This is the lower half of a palm-sized quadcopter, on which it lands. Floor z 0, origin midway between the motors, nose to -y; mm.

- Motors: 6.0 across, 15 long, upright from z 3.8 at (±19.5, ±19.5). They need air, and two 0.5 leads each rise to the board. Those at (19.5, -19.5) and (-19.5, 19.5) turn clockwise from above; mark their arms.
- Cell: 17 wide, 20 long, 7.5 thick, front at y -11, underside at z 5.5.
- Board: underside at z 15, slots 1.45 wide at (±15.1, ±15.6). Under it hang lamps at the nose and -x side, a switch at the +x side and, at the tail, a charge socket 4.25 wide, down to z 11.5. Beside each post of the upper half, on the side toward the middle, a transistor's soldered leg also stands out below it.
- Upper half: meets you at z 15. Posts of 2.9 at (±12.7, ±13.2) reach z 14 and take 1.4 x 4 screws from below. Outboard of each motor hangs a springy loop, inner face 4.9 from its axis, opening 2.3 wide above z 13.8.

A 1 m drop puts 0.19 J on one leg. 200,000 a year, no side slides.

The motors reach almost to the floor, so I make their holders the legs. Each is an open cage with windows up to z 9.4 for air, and its wider inner rib holds a 1.9 mm duct for the leads. The motor sits in a 5.91 mm seat, 2.8 mm high, on 0.3 mm ledges.

I choose injection moulded ABS: it is tough, and moisture hardly changes its fits. Parted at z 15, with steps down to z 12.2 at the nose's shoulder and z 14.2 at the barbs, cavity and core meet in the windows, so no slide is needed. For this, the rib under each board pin reaches down to z 9.8, where it runs out into the lead duct's sloping wall. If it started at z 10.8, it would overhang the duct by 0.19 mm and catch the core.

Between the legs hangs a tub with 1 mm walls. Two ribs on each side hold the cell with about 0.2 mm of play, and slots in nose and belly let in air. Bosses at the four posts have 3.15 mm sockets and carry the board; 1.3 mm pins beside them enter its slots. Rim notches pass lamps, switch and socket. A barb 1.9 mm wide beside each motor reaches 0.3 mm into the loop's opening.

The part in FreeCAD (millimetres):

```python
"""Lower frame."""

import FreeCAD as App
import Part
from FreeCAD import Vector
from math import cos, radians, sin, tan

MOTOR_XY = 19.5
SEAM_Z = 15
WALL = 1
DRAFT = 1
INNER_EDGE, LEAD_IN = 0.3, 0.3
ARM_HALF, POD_R = 4.35, 4.75
NOSE_CORNER, SIDE_CORNER, REAR_CORNER = (6.7, -14), (12.8, 7.6), (6.8, 13)
TAIL_ROOT_X, TAIL_CORNER = 4.9, (4.2, 14.5)
SIDE_WINDOW_Y, SIDE_WINDOW_W, WINDOW_HEAD = 1.2, 5.4, 15.7
MOTOR_D = 6
MOTOR_Z = 3.8
CAN_GRIP = 0.09  # interference of the can on its cage's ribs
BAND_TOP = 16.6
TAB_OUT = 5.9
TAB_T = 1
TAB_IN = TAB_OUT - TAB_T
EYE_Z = 13.8
CATCH = 0.3  # how far the barbs reach into the loops' openings
SCREW_X, SCREW_Y, SCREW_SEAT = 12.7, 13.2, 13
CLEAR_D = 1.6
WELL_D = 3
POST_Z = 14
SOCKET_D = 3.15
BOSS_D = 5.1
TIE_W = 1
RELIEF_W, RELIEF_DEPTH = 2.6, 0.6  # in each boss, under the soldered leg of the motor's transistor
PIN_D = 1.3
PIN_OUT = 3.4
PIN_TOP = 16.4
ARM_Z, ARM_LEAN, ARM_EDGE = 11.8, 6, 1
TUB_W, TUB_FRONT, TUB_REAR, TUB_CORNER, TUB_LEAN = 24, -12.9, 12.2, 3.8, 2
BELLY_Z, BELLY_EDGE = 4.5, 3.2
NOSE_W, NOSE_FRONT, NOSE_CORNER_R, NOSE_LEAN = 17.6, NOSE_CORNER[1] + 0.02, 4, 3
BULGE_R, BULGE_HALF, BULGE_PROUD, BULGE_Z, BULGE_TOP, BULGE_FOOT = 20, 5.4, 0.5, 12.2, 13.7, 7
PORT_W, PORT_Z, PORT_HOOD_W = 4.45, 11.4, 7.1  # the port holds the charge socket within 0.1
VENTS, VENT_W, VENT_PITCH, VENT_TOP, VENT_BACK = 3, 1.9, 4.3, 9, -9
BELLY_VENT_L = 13
CAGE_R, RIB_W, WINDOW_TOP = 4, 1.8, 9.4
SEAT_L, SEAT_LEDGE, MOUTH_R = 2.8, 0.35, 3.55
FIN_W, FIN_R, FIN_Z, FIN_LEAN = 3.9, 5.4, 6, 11
DUCT_W = 1.9
BARB_W, BARB_R, BARB_Z, BARB_LAND = 1.9, TAB_IN + CATCH, EYE_Z + 0.2, 0.2
LAMP_PITCH, LAMP_NOTCH_W, LAMP_NOTCH_Z, NOTCH_Z = 5.3, 2.6, 13.8, 13.5
CELL_PLAY, CELL_RIB_W, CELL_RIB_Y, CELL_RIB_PITCH, CELL_RIB_TOP = 0.2, 1.1, -3, 8, 10.3
END_RIB_PITCH = 12.6
PIP_D = 0.9
PIP_H = 0.5
PIP_ON_ARM = (20.2, 2.1)
SWITCH_Y = -2.4
KNOB_W = 1.3
SWITCH_TRAVEL = 1.5
SOCKET_Y = 10
SOCKET_L = 5.5
CELL_W = 17
CELL_L = 20
CELL_FRONT = -11
CELL_Z = BELLY_Z + WALL
TAPE_TOP = 3.6
ORIGIN, UP = Vector(0, 0, 0), Vector(0, 0, 1)
CORNERS, ARM_ANGLES = ((1, -1), (1, 1), (-1, 1), (-1, -1)), (-45, 45, 135, 225)
MOTOR_PLACES = [(sx * MOTOR_XY, sy * MOTOR_XY) for sx, sy in CORNERS]
SCREW_PLACES = [(sx * SCREW_X, sy * SCREW_Y) for sx, sy in CORNERS]
SENSES = (-1, 1, -1, 1)  # of the rotors; 1 is anticlockwise from above


def polar(r, angle):
    return r * cos(radians(angle)), r * sin(radians(angle))


def taper(height, angle=DRAFT):
    return height * tan(radians(angle))


def placed(shape, x, y, angle):
    """A copy turned about z, then moved to (x, y)."""
    return shape.transformed(App.Placement(Vector(x, y, 0), App.Rotation(UP, angle)).toMatrix())


def on_arms(shape, places=MOTOR_PLACES):
    """Four copies of a feature, one on each arm, with x pointing outward."""
    return [placed(shape, x, y, angle) for (x, y), angle in zip(places, ARM_ANGLES)]


def block(width, length, height, x, y, z):
    """A box centred on (x, y) that stands on height z."""
    return Part.makeBox(width, length, height, Vector(x - width / 2, y - length / 2, z))


def slot(length, width, z, height):
    """A round-ended bar whose end centres are at x = 0 and x = length."""
    r = width / 2
    a, b, c, d = Vector(0, -r, z), Vector(length, -r, z), Vector(length, r, z), Vector(0, r, z)
    outline = Part.Wire([
        Part.LineSegment(a, b).toShape(),
        Part.Arc(b, Vector(length + r, 0, z), c).toShape(),
        Part.LineSegment(c, d).toShape(),
        Part.Arc(d, Vector(-r, 0, z), a).toShape(),
    ])
    return Part.Face(outline).extrude(Vector(0, 0, height))


def directions(points):
    """For each corner of a polygon: the corner, and the directions of the sides before and after it."""
    return [(at, (at - before).normalize(), (after - at).normalize())
            for before, at, after in zip(points[-1:] + points[:-1], points, points[1:] + points[:1])]


def drawn_in(points, inset):
    """The corners of an anticlockwise polygon with its sides drawn in by inset."""
    return [at + (b - a) * (inset / a.cross(b).z) for at, a, b in directions(points)]


def loop(points, corner=0.0):
    """The closed wire through the points; right-angled corners can be rounded."""
    if not corner:
        return Part.makePolygon(points + points[:1])
    arcs = [(at - a * corner, at + (b - a) * (corner * (1 - cos(radians(45)))), at + b * corner)
            for at, a, b in directions(points)]
    edges = []
    for arc, following in zip(arcs, arcs[1:] + arcs[:1]):
        edges.append(Part.Arc(*arc).toShape())
        edges.append(Part.LineSegment(arc[2], following[0]).toShape())
    return Part.Wire(edges)


def plan(inset=0.0, z=SEAM_Z):
    """The outline of body and arms at the seam, drawn in by inset."""
    side, _ = polar(ARM_HALF, 45)
    far, near = MOTOR_XY + side, MOTOR_XY - side
    half = [NOSE_CORNER, (near, -far), (far, -near), (SIDE_CORNER[0], -SIDE_CORNER[1]), SIDE_CORNER,
            (far, near), (near, far), REAR_CORNER, (TAIL_ROOT_X, REAR_CORNER[1]), TAIL_CORNER]
    points = [Vector(x, y, z) for x, y in half + [(-x, y) for x, y in reversed(half)]]
    return drawn_in(points, inset)


def oblong(width, y0, y1, z, x=0.0):
    """A rectangle from y0 to y1 at height z."""
    x0, x1 = x - width / 2, x + width / 2
    return [Vector(x0, y0, z), Vector(x1, y0, z), Vector(x1, y1, z), Vector(x0, y1, z)]


def profile(*points):
    """A section through the points (r, z), in the plane y = 0; two points in a list are an arc through the first to the second."""
    edges, last = [], Vector(points[0][0], 0, points[0][1])
    for step in (*points[1:], points[0]):
        if isinstance(step, list):
            middle, end = [Vector(r, 0, z) for r, z in step]
            edges.append(Part.Arc(last, middle, end).toShape())
        else:
            end = Vector(step[0], 0, step[1])
            edges.append(Part.LineSegment(last, end).toShape())
        last = end
    return Part.Face(Part.Wire(edges))


def dome(r, z, way):
    """For a profile: the point midway along a quarter circle about (0, z), above (1) or below (-1)."""
    across, high = polar(r, 45)
    return across, z + way * high


def edges_at(solid, z):
    """The edges that lie at height z."""
    return [e for e in solid.Edges if all(abs(v.Z - z) < 1e-5 for v in e.Vertexes)]


def drafted(outline, z, lean=DRAFT, edge=0.0, corner=0.0):
    """The outline extruded from its own height to z, with walls that lean inward and a round far edge."""
    rise = z - outline[0].z
    inset = taper(abs(rise), lean)
    far = [p + Vector(0, 0, rise) for p in drawn_in(outline, inset)]
    solid = Part.makeLoft([loop(outline, corner), loop(far, corner - inset if corner else 0)], True, True)
    if edge:
        solid = solid.makeFillet(edge, edges_at(solid, z))
    return solid


def side_window():
    """The opening for the side lamps, across the seam."""
    return block(3 * WALL, SIDE_WINDOW_W, WINDOW_HEAD - NOTCH_Z, -SIDE_CORNER[0], SIDE_WINDOW_Y, NOTCH_Z)


def lamp_windows():
    """The openings for the nose lamps, across the seam."""
    return [block(LAMP_NOTCH_W, 4 * WALL, WINDOW_HEAD - LAMP_NOTCH_Z, x, NOSE_CORNER[1], LAMP_NOTCH_Z)
            for x in (-LAMP_PITCH, 0, LAMP_PITCH)]


def pip():
    """A round-ended mark that hangs under z = 0"""
    r = PIP_D / 2
    return profile((0, -PIP_H), [dome(r, r - PIP_H, -1), (r, r - PIP_H)], (r, 0.1), (0, 0.1)).revolve(ORIGIN, UP, 360)


def fin(wall):
    """The section of the lead duct on a leg's inner side: its outside, or with wall its inside."""
    r, top = FIN_R - wall, ARM_Z + WALL + wall / 2
    middle, knee = [(x, FIN_Z - z) for x, z in (polar(r, 50), polar(r, FIN_LEAN + 2))]
    return profile((0, FIN_Z - r), [middle, knee], (knee[0] + taper(top - knee[1], FIN_LEAN), top), (0, top))


def inboard(width):
    """A drafted slice from a leg's axis toward the body."""
    return drafted(oblong(2 * CAGE_R, -width / 2, width / 2, SEAM_Z, x=0.5 - CAGE_R), 0)


def tub(wall):
    """The cell's tub and its bulging nose: their outside, or with wall their inside."""
    body = drafted(oblong(TUB_W - 2 * wall, TUB_FRONT + wall, TUB_REAR - wall, SEAM_Z),
                   BELLY_Z + wall, TUB_LEAN, BELLY_EDGE - wall, TUB_CORNER - wall)
    nose = drafted(oblong(NOSE_W - 2 * wall, NOSE_FRONT + wall, 0, SEAM_Z),
                   BELLY_Z + wall, NOSE_LEAN, BELLY_EDGE - wall, NOSE_CORNER_R - wall)
    return body.fuse(nose)


def frame_skin():
    # four windows leave a cross of ribs; the inner rib is as wide as the duct's outside
    pitch = CAGE_R + RIB_W - 2 * taper(WINDOW_TOP)
    window = drafted(oblong(CAGE_R, -CAGE_R / 2, CAGE_R / 2, -1), WINDOW_TOP)
    windows = [window.translated(Vector(sx * pitch / 2, sy * pitch / 2, 0)).cut(inboard(FIN_W)) for sx, sy in CORNERS]

    neck = ARM_Z - 0.5  # above it the cage flares to the collar
    cage = profile((0, 0), [dome(CAGE_R, CAGE_R, -1), (CAGE_R, CAGE_R)], (CAGE_R + taper(neck - CAGE_R), neck),
                   [(CAGE_R + 0.3, ARM_Z + WALL), (POD_R - 0.05, SEAM_Z - 0.8)], (POD_R, SEAM_Z), (0, SEAM_Z)).revolve(ORIGIN, UP, 360)
    barb = profile((CAGE_R, BARB_Z), (BARB_R, BARB_Z), (BARB_R, BARB_Z + BARB_LAND), (TAB_IN - 0.1, SEAM_Z - 0.1), (CAGE_R, SEAM_Z - 0.1))
    barb = barb.translated(Vector(0, -BARB_W / 2, 0)).extrude(Vector(0, BARB_W, 0))
    leg = fin(0).revolve(ORIGIN, UP, 360).common(inboard(FIN_W)).fuse(cage).cut(windows).fuse(barb)

    # vent wraps round the chin
    r, flare = VENT_W / 2, taper(VENT_TOP - BELLY_Z)
    vent = profile((r, VENT_TOP - r), [(0, VENT_TOP), (-r, VENT_TOP - r)], (-r - flare, BELLY_Z - 1), (r + flare, BELLY_Z - 1))
    vent = vent.translated(Vector(0, VENT_BACK, 0)).extrude(Vector(0, NOSE_CORNER[1] - 1 - VENT_BACK, 0))

    # the nose swells to a round shoulder under the lamps
    sunk = BULGE_R - 2 * BULGE_PROUD - 0.1
    shoulder = [(BULGE_R - 0.3, BULGE_TOP - 0.6), (BULGE_R, BULGE_Z)]
    cheek = [(BULGE_R - 0.35, (BULGE_Z + BULGE_FOOT) / 2), (sunk, BULGE_FOOT)]
    bulge = placed(profile((sunk, BULGE_TOP), shoulder, cheek), 0, 0, -109).revolve(ORIGIN, UP, 38)
    rim = block(2 * BULGE_HALF, WALL, SEAM_Z - BULGE_Z, 0, BULGE_PROUD - BULGE_R + WALL / 2, BULGE_Z)  # the rim stands upright over it
    bulge = bulge.fuse(rim).translated(Vector(0, NOSE_CORNER[1] - BULGE_PROUD + BULGE_R, 0))

    out, across = PIP_ON_ARM
    pips = [placed(pip().translated(Vector(out, -across, ARM_Z)), 0, 0, angle)
            for angle, sense in zip(ARM_ANGLES, SENSES) if sense < 0]
    # hood of the charge port
    hood = drafted(oblong(PORT_HOOD_W, SOCKET_Y - 1.5, TAIL_CORNER[1] - 0.05, SEAM_Z), PORT_Z - WALL, NOSE_LEAN, 0.6, ARM_EDGE)

    skin = drafted(plan(), ARM_Z, ARM_LEAN, ARM_EDGE)
    skin = skin.fuse(tub(0)).fuse(bulge).fuse(pips).fuse(hood).fuse(on_arms(leg))

    vent_places = [(i - (VENTS - 1) / 2) * VENT_PITCH for i in range(VENTS)]
    skin = skin.cut([vent.translated(Vector(x, 0, 0)) for x in vent_places])
    # belly vents
    straight = BELLY_VENT_L - VENT_W
    belly_vent = slot(straight, VENT_W, BELLY_Z, WALL + 0.1)
    skin = skin.cut([placed(belly_vent, x, -straight / 2, 90) for x in vent_places])
    # wells for the screw heads
    skin = skin.cut([Part.makeCylinder(WELL_D / 2, SCREW_SEAT - ARM_Z, Vector(x, y, ARM_Z)) for x, y in SCREW_PLACES])
    return skin.cut([Part.makeCylinder(CLEAR_D / 2, POST_Z - SCREW_SEAT, Vector(x, y, SCREW_SEAT)) for x, y in SCREW_PLACES])


def cell_rib(length, top):
    """A rib that runs along +x from the cell to the tub's wall, with a lead-in at its top"""
    rib = drafted(oblong(length, -CELL_RIB_W / 2, CELL_RIB_W / 2, BELLY_Z, x=length / 2), top)
    return rib.makeChamfer(2 * LEAD_IN, [min(edges_at(rib, top), key=lambda e: e.CenterOfMass.x)])


def frame_room():
    """The hollow in the frame, round its bosses and ribs"""
    floor = ARM_Z + WALL

    # boss carries the board, and takes the shell's post
    boss = Part.makeCylinder(BOSS_D / 2, SEAM_Z - ARM_Z, Vector(0, 0, ARM_Z))
    boss = boss.fuse(block(TIE_W, 2 * POD_R, SEAM_Z - ARM_Z, 0, 0, ARM_Z))
    # the rib on which the locating pin stands; it starts within the duct's wall, so that no lip catches the core
    boss = boss.fuse(slot(PIN_OUT, PIN_D, ARM_Z - 2 * WALL, SEAM_Z - ARM_Z + 2 * WALL))
    # the relief on its inner side
    boss = boss.cut(block(BOSS_D, RELIEF_W, RELIEF_DEPTH, -BOSS_D / 2, 0, SEAM_Z - RELIEF_DEPTH))
    r = SOCKET_D / 2
    boss = boss.cut(profile((0, POST_Z), (r, POST_Z), (r, SEAM_Z - LEAD_IN), (r + LEAD_IN, SEAM_Z), (0, SEAM_Z)).revolve(ORIGIN, UP, 360))

    # the can passes a lead-in, is gripped by the ribs and stands on their ledges
    bore, ledge, mouth_z = (MOTOR_D - CAN_GRIP) / 2, MOTOR_D / 2 - SEAT_LEDGE, floor + 0.3
    can = profile((0, MOTOR_Z - ledge), [dome(ledge, MOTOR_Z, -1), (ledge, MOTOR_Z)], (bore, MOTOR_Z), (bore, MOTOR_Z + SEAT_L),
                  (bore + taper(mouth_z - MOTOR_Z - SEAT_L, 0.55), mouth_z), (MOUTH_R, SEAM_Z), (0, SEAM_Z)).revolve(ORIGIN, UP, 360)
    pocket = fin(WALL).revolve(ORIGIN, UP, 360).common(inboard(DUCT_W)).fuse(can)

    room = drafted(plan(WALL), floor, ARM_LEAN, INNER_EDGE)
    room = room.fuse(tub(WALL)).fuse(on_arms(pocket)).cut(on_arms(boss, SCREW_PLACES))

    side, front, rear = CELL_W / 2 + CELL_PLAY, CELL_FRONT - CELL_PLAY, CELL_FRONT + CELL_L + CELL_PLAY
    ribs = []
    for y in (CELL_RIB_Y - CELL_RIB_PITCH / 2, CELL_RIB_Y + CELL_RIB_PITCH / 2):  # two ribs on each of its four sides locate the cell
        ribs += [placed(cell_rib(TUB_W / 2 - side, CELL_RIB_TOP), way * side, y, 90 - 90 * way) for way in (1, -1)]
    for x in (-END_RIB_PITCH / 2, END_RIB_PITCH / 2):
        ribs.append(placed(cell_rib(front - NOSE_FRONT, CELL_RIB_TOP), x, front, -90))
        ribs.append(placed(cell_rib(TUB_REAR - rear, CELL_Z + TAPE_TOP), x, rear, 90))
    return room.cut(ribs)


def board_pins():
    """Four pins that stand above the seam and locate the board before it reaches its bosses"""
    r = PIN_D / 2
    pin = profile((0, SEAM_Z), (r, SEAM_Z), (r, PIN_TOP - 2 * LEAD_IN), (r - LEAD_IN, PIN_TOP), (0, PIN_TOP)).revolve(ORIGIN, UP, 360)
    return on_arms(pin.translated(Vector(PIN_OUT, 0, 0)), SCREW_PLACES)


def frame_notches():
    """The openings in the frame's rim."""
    # switch knob
    knob = block(3 * WALL, KNOB_W + SWITCH_TRAVEL + 0.8, BAND_TOP - NOTCH_Z, SIDE_CORNER[0], SWITCH_Y, NOTCH_Z)
    # charge port, with a lead-in for the socket
    half = [(PORT_W / 2, PORT_Z), (PORT_W / 2, SEAM_Z - 2 * LEAD_IN), (PORT_W / 2 + LEAD_IN, SEAM_Z)]
    port = profile(*half, *[(-x, z) for x, z in reversed(half)])
    port = port.translated(Vector(0, REAR_CORNER[1] - SOCKET_L / 2, 0)).extrude(Vector(0, SOCKET_L, 0))
    return [*lamp_windows(), side_window(), knob, port]


frame = frame_skin().cut(frame_room()).cut(frame_notches()).fuse(board_pins())

result = frame.removeSplitter()
Part.show(result)
```
